The lid closes a mower's tub against rain and carries its floating shell; 2,000 a year. With heights from the tub's rim and lengths forward from its rear edge, the rim is 292 mm wide and 420 long, narrows to 152 at the nose from 335 on, and has a 3 mm tongue and eleven screw bosses 9.5 mm outside it, while a motor 63 across reaches 54 high at 194. Three rubber buffers, 20 across with M6 x 10 studs, stand at heights of 43.9 (14 forward, 131 to each side) and 49 (289 forward, central), a 212 x 46 mm console sits on the rear wall, its middle 35 high, and a 53 mm ring under the shell, centred 5 mm ahead of the front buffer and reaching down to 46.5, must stop after 15 mm rearward or 5 forward at about 100 N, the rear buffers after 4 sideways. A Hall sensor that reads a magnet on the ring is screwed under the roof 326 forward, and two charging leads come in through 12.5 mm holes 52 forward and 92 to each side. Four screws from inside draw the console onto a 1.5 mm gasket, round a window for its leads and stop switch.

The motor needs height where the buffers need depth, so the roof has steps. It stands 63 mm above the rim over the motor, which leaves 5.5 mm under the 3.5 mm wall, and drops to 42 in front and to 33.5 at the two rear corners, where bosses bring the buffers to their heights. M6 inserts take the studs, because threads in plastic would wear out under a load that rocks.

A 33 mm collar round the front buffer leaves the ring 10 mm all round; with the ring's 5 mm offset that gives 15 rearward and 5 forward. A slit drains the collar. Two fences beside the rear buffers limit sideways play to 4 mm until the shell is 6 back. Beyond that the buffers' top plates run past the fences' ends, and at the full 15 the play is 9.6, which misses the 4 asked. The fences can't be longer, because the shell's rear wall comes into that space when it is 5 forward. Instead the shell must get a block bonded under it ahead of each rear buffer, 6 wide, from 26 to 50 forward and down to a height of 81, with its inner side 121 from the middle, in line with the plate's edge. At the full 15 the block stands 11 to 35 forward, beside the fence at 8 to 26, and keeps the play at 4.

The rim has a groove for a 4 mm sponge seal, which the tongue squeezes to 2.5. Moulded ABS gives all this in one piece. The walls lean 1.5 degrees to leave the mould, and a slide forms the console's window and pads in the rear wall.

CAD program (CadQuery, mm):

```python
"""Lid. The nose points to -y and z counts from the ground: the tub's rim is at z = 150, its rear edge at y = 130."""

import math
import cadquery as cq

SIDES = (1, -1)  # left, right
DRAFT, RIB_DRAFT, HOLE_DRAFT = 1, 0.6, 0.7
DECK_Z = 245
SHELL_WALL = 3
KNOB_X = 131
KNOB_Y = 116
STUD_Y = -159
MOUNTS = [(KNOB_X, KNOB_Y), (-KNOB_X, KNOB_Y), (0, STUD_Y)]
MOUNT_THREAD = 6
MOUNT_HOLE = 6.6
BUFFER_D = 20
BUFFER_H = 40
BUFFER_STUD = 10
REAR_PLAY = 4
COLLAR_D = 33
COLLAR_Z = 211
BUMP_TOP = 3
BUMP_MAGNET_Y = -37
TERMINAL_T, THIN_NUT, CONTACT_WASHER = 0.8, 3, (6.1, 14, 1.3)
TERMINAL_Z = DECK_Z - SHELL_WALL - CONTACT_WASHER[2] - THIN_NUT - TERMINAL_T
KNOB_SEAT_Z, STUD_SEAT_Z = TERMINAL_Z - THIN_NUT - BUFFER_H, DECK_Z - SHELL_WALL - BUMP_TOP - BUFFER_H
SEATS = [(*at, z) for at, z in zip(MOUNTS, (KNOB_SEAT_Z, KNOB_SEAT_Z, STUD_SEAT_Z))]
SENSOR = (23, 7, 6)
SENSOR_FLANGE = 3
SENSOR_GAP = 0.2
SENSOR_HOLES = [(-7, 7), (7, 7)]
PLAN = [(146, 130, 14), (146, -205, 40), (76, -290, 30)]  # x, y, radius of the left corners at the rim
WALL = 3.5
RIM_Z = 150
EAR_OUT = 9.5
LID_EAR_T = 4
SLANT = cq.Vector(PLAN[1][1] - PLAN[2][1], PLAN[2][0] - PLAN[1][0]).normalized()
EAR_ROOTS = [(cq.Vector(122, PLAN[0][1]), cq.Vector(0, 1)), *((cq.Vector(PLAN[0][0], y), cq.Vector(1, 0)) for y in (49, -60, -150)),
             ((cq.Vector(*PLAN[1][:2]) + cq.Vector(*PLAN[2][:2])) * 0.5, SLANT)]
EARS = [(cq.Vector(s * p.x, p.y), cq.Vector(s * n.x, n.y)) for s in SIDES for p, n in EAR_ROOTS] + [(cq.Vector(0, PLAN[2][1]), cq.Vector(0, -1))]
LID_SCREWS = [p + n * EAR_OUT for p, n in EARS]
LID_Z, LID_RIM_H, LID_DRAFT, LID_BROW_Y, LID_NOSE_Z = 213, 8, 1.5, -232, 163
LID_LOW_Z, LID_STEP_Y, LID_CORNER = 192, (-100, -116), (118.5, 98, 183.5)  # the roof is lower under the three buffers
FENCE_Y, FENCE_Z, FENCE_T, LID_INSERT = (104, 122), 235.5, 2.2, 8
LIP = 2.5
GROOVE = (-1.5, 5)
GROOVE_H = 5.5
LID_INSET = GROOVE[1] + LIP - WALL
KNOB_GROMMETS = [(s * 92, 78) for s in SIDES]
GROMMET_HOLE = 12.5
CONSOLE_Z = 185
CONSOLE_PLANE = cq.Plane(origin=(0, PLAN[0][1] - LID_INSET - (CONSOLE_Z - RIM_Z - LID_RIM_H) * math.tan(math.radians(LID_DRAFT)), CONSOLE_Z),
                         xDir=(-1, 0, 0), normal=(0, math.cos(math.radians(LID_DRAFT)), math.sin(math.radians(LID_DRAFT))))
CONSOLE_BACK = 1
LID_WINDOW = (54, 30)
LID_WINDOW_X = -64
END_SCREWS, END_PAD = [(s * 100.5, 0) for s in SIDES], 5.4
KEYPAD_Z = 3.6
KEYPAD_HOLES = [(x, y) for x in (-47, 12.5, 90) for y in (-13, 13)]
MIDDLE_SCREWS = KEYPAD_HOLES[2:4]


def slope(height, angle=DRAFT):
    return abs(height) * math.tan(math.radians(angle))


def polar(r, angle):
    return r * math.cos(math.radians(angle)), r * math.sin(math.radians(angle))


def post(x, y, root, tip, d, draft=DRAFT):
    """A drafted boss that stands from the height root to the height tip, where it is d across."""
    return cq.Solid.makeCone(d / 2 + slope(tip - root, draft), d / 2, abs(tip - root), cq.Vector(x, y, root), cq.Vector(0, 0, 1 if tip > root else -1))


def rod(x, y, z0, z1, d):
    return cq.Solid.makeCylinder(d / 2, abs(z1 - z0), cq.Vector(x, y, min(z0, z1)))


def cored(x, y, mouth, end, d):
    """A moulded hole for a screw, d across at half its depth."""
    return post(x, y, mouth, end, d - slope(end - mouth, HOLE_DRAFT), HOLE_DRAFT)


def rib(a, b, root, tip, t, draft=RIB_DRAFT):
    """A drafted rib from a to b in plan, t thick at its tip."""
    a, b, grow = cq.Vector(*a), cq.Vector(*b), 2 * slope(tip - root, draft)
    length = (b - a).Length
    return (
        cq.Workplane(cq.Plane(origin=(a + b) * 0.5 + cq.Vector(0, 0, root), xDir=b - a, normal=(0, 0, 1)))
        .rect(length + grow, t + grow)
        .workplane(offset=tip - root)
        .rect(length, t)
        .loft(ruled=True)
        .val()
    )


def turned(profile):
    """A solid of revolution about z from (diameter, z) corners."""
    return cq.Workplane("XZ").polyline([(d / 2, z) for d, z in profile]).close().revolve(360, (0, 0, 0), (0, 1, 0))


def rounded(w, h, r, z, x=0, y=0):
    outline = cq.Sketch().rect(w, h).vertices().fillet(r).reset()
    return outline.faces().val().outerWire().moved(cq.Location((x, y, z)))


def round_corners(corners):
    """A sketch from (u, v, radius) corners."""
    s = cq.Sketch().polygon([c[:2] for c in [*corners, corners[0]]])
    for u, v, r in corners:
        if r:
            s = s.reset().vertices(cq.selectors.NearestToPointSelector((u, v, 0))).fillet(r)
    return s.reset()


def plan(inset, z):
    """The outline of tub and lid at height z, inset from the outside of the tub's rim."""
    outline = round_corners([*PLAN[::-1], *[(-x, y, r) for x, y, r in PLAN]])
    return outline.faces().val().outerWire().offset2D(-inset)[0].moved(cq.Location((0, 0, z)))


def group(solids):
    return cq.Workplane().newObject(list(solids))


def lid_body(depth):
    """The raised part of the lid as a solid, depth inside its outside."""
    root = RIM_Z + LID_RIM_H
    lean, steep = math.atan2(LID_LOW_Z - LID_NOSE_Z, LID_BROW_Y - PLAN[2][1]), math.atan2(LID_Z - LID_LOW_Z, LID_STEP_Y[0] - LID_STEP_Y[1])
    brow, shift = LID_BROW_Y + depth * math.tan(lean / 2), depth * math.tan(steep / 2)
    over = [(200, LID_Z - depth, 0), (LID_STEP_Y[0] + shift, LID_Z - depth, 12 - depth), (LID_STEP_Y[1] + shift, LID_LOW_Z - depth, 12 + depth), (brow, LID_LOW_Z - depth, 30 - depth),
            (PLAN[2][1], LID_NOSE_Z - depth / math.cos(lean), 0), (PLAN[2][1], 300, 0), (200, 300, 0)]

    def roof_border(e):
        """The edges between roof and walls, without those that cross the roof."""
        c = e.Center()
        crosses = abs(c.x) < 1 and LID_BROW_Y - 20 < c.y < 0
        return e.BoundingBox().zmin > RIM_Z + 1 and not crosses

    body = (
        cq.Workplane(obj=cq.Solid.makeLoft([plan(LID_INSET + depth + (z - root) * slope(1, LID_DRAFT), z) for z in (RIM_Z, LID_Z + 1)], True))
        .cut(cq.Workplane("YZ", origin=(-200, 0, 0)).placeSketch(round_corners(over)).extrude(400))
        .edges()
        .filter(roof_border)
        .fillet(4.5 - depth)
    )
    for side in SIDES:
        body = body.cut(cq.Solid.makeLoft(
            [rounded(80 + 2 * grow, 80 + 2 * grow, 8 + grow, z, side * (LID_CORNER[0] + 40), LID_CORNER[1] + 40)
             for z in (LID_CORNER[2] - depth, LID_Z + 1) for grow in [depth + (z - LID_Z) * slope(1, LID_DRAFT)]], True))
    return body


BUMP_SENSOR = cq.Location((0, STUD_Y + BUMP_MAGNET_Y, LID_LOW_Z - WALL - SENSOR_GAP), (0, 1, 0), 180)
SENSOR_SEAT = SENSOR[2] - SENSOR_FLANGE

roof, low, root = LID_Z - WALL, LID_LOW_Z - WALL, RIM_Z + LID_RIM_H
lid = cq.Workplane(obj=cq.Solid.makeLoft([plan(GROOVE[0] - LIP + slope(z - RIM_Z), z) for z in (RIM_Z, root)], True))
lid = lid.union(lid_body(0))
for foot, out in EARS:
    middle, length, narrow = foot + out * (EAR_OUT / 2 + 2), EAR_OUT - 4 + 10, 2 * slope(LID_EAR_T)
    lid = lid.union(
        cq.Workplane(cq.Plane(origin=middle + cq.Vector(0, 0, RIM_Z), xDir=out, normal=(0, 0, 1)))
        .slot2D(length, 10)
        .workplane(offset=LID_EAR_T)
        .slot2D(length - narrow, 10 - narrow)
        .loft(ruled=True)
    )
lid = lid.union(group(post(x, y, (LID_CORNER[2] if x else LID_LOW_Z) - 1, z, 14) for x, y, z in SEATS))

# collar for the shell's ring, with a slit that drains it
collar = (
    turned([(COLLAR_D - 5.4, LID_LOW_Z - 1), (COLLAR_D + 0.4, LID_LOW_Z - 1), (COLLAR_D, COLLAR_Z), (COLLAR_D - 5, COLLAR_Z)])
    .cut(rib((0, 0), polar(COLLAR_D, 60), COLLAR_Z, LID_LOW_Z, 2))
)
lid = lid.union(collar.translate((0, STUD_Y, 0)))

for side in SIDES:  # the fence that stops a rear buffer sideways, and its gussets
    x = side * (KNOB_X - BUFFER_D / 2 - REAR_PLAY - FENCE_T / 2)
    lid = lid.union(rib((x, FENCE_Y[0]), (x, FENCE_Y[1]), LID_Z - 4, FENCE_Z, FENCE_T))
    lid = lid.union(group(rib((x, y), (x - side * 12, y), LID_Z - 1, FENCE_Z - 3, 1.8) for y in (FENCE_Y[0] + 3, FENCE_Y[1] - 4)))
lid = lid.cut(lid_body(WALL))

# groove for the seal
groove = (
    cq.Workplane(obj=cq.Solid.makeLoft([plan(GROOVE[0] + slope(z - RIM_Z), z) for z in (RIM_Z, RIM_Z + GROOVE_H)], True))
    .cut(cq.Solid.makeLoft([plan(GROOVE[1] - slope(z - RIM_Z), z) for z in (RIM_Z, RIM_Z + GROOVE_H)], True))
)
lid = lid.cut(groove)

half = PLAN[0][0] - LID_INSET - WALL
for under, across, ends in ((roof, (-10, 60), (LID_STEP_Y[0] + 8, 112)), (low, (-176, -136), (LID_BROW_Y + 12, LID_STEP_Y[1] - 8))):
    lid = lid.union(group(rib((-half, y), (half, y), under + 1, under - 7, 1.8) for y in across))
    lid = lid.union(group(rib((x, ends[0]), (x, ends[1]), under + 1, under - 6, 1.8) for x in (-60, 60)))
lid = lid.union(post(0, STUD_Y, low + 1, STUD_SEAT_Z - BUFFER_STUD - 3.5, 13))
lid = lid.union(group(post(x, y, -1, SENSOR_SEAT, 5.5).moved(BUMP_SENSOR) for x, y in SENSOR_HOLES))
lid = lid.cut(group(cored(x, y, SENSOR_SEAT, SENSOR_SEAT - 5.5, 2).moved(BUMP_SENSOR) for x, y in SENSOR_HOLES))
for at in SEATS:
    lid = lid.cut(turned([(0, 0), (MOUNT_THREAD + 1, 0), (MOUNT_THREAD + 1, -LID_INSERT), (MOUNT_HOLE, -BUFFER_STUD - 1), (0, -BUFFER_STUD - 1)]).translate(at))
lid = lid.cut(group(rod(s.x, s.y, RIM_Z, RIM_Z + LID_EAR_T, 3.9) for s in LID_SCREWS))
lid = lid.cut(group(rod(x, y, roof, LID_Z, GROMMET_HOLE) for x, y in KNOB_GROMMETS))

console = cq.Location(CONSOLE_PLANE)
for screws, seat, d in ((END_SCREWS, CONSOLE_BACK, END_PAD), (MIDDLE_SCREWS, KEYPAD_Z, 6.6)):  # pads that set the gasket's squeeze
    lid = lid.union(group(post(x, y, -1, seat, d, LID_DRAFT + DRAFT).moved(console) for x, y in screws))
    lid = lid.cut(group(post(x, y, seat, -WALL - 0.5, 3.2, LID_DRAFT + DRAFT).moved(console) for x, y in screws))
window = cq.Solid.makeLoft(
    [rounded(LID_WINDOW[0] - 2 * g, LID_WINDOW[1] - 2 * g, 4 - g, z, LID_WINDOW_X)
     for z in (0, -WALL - 0.5) for g in [slope(z, LID_DRAFT + DRAFT)]], True)
lid = lid.cut(window.moved(console))

result = lid
```
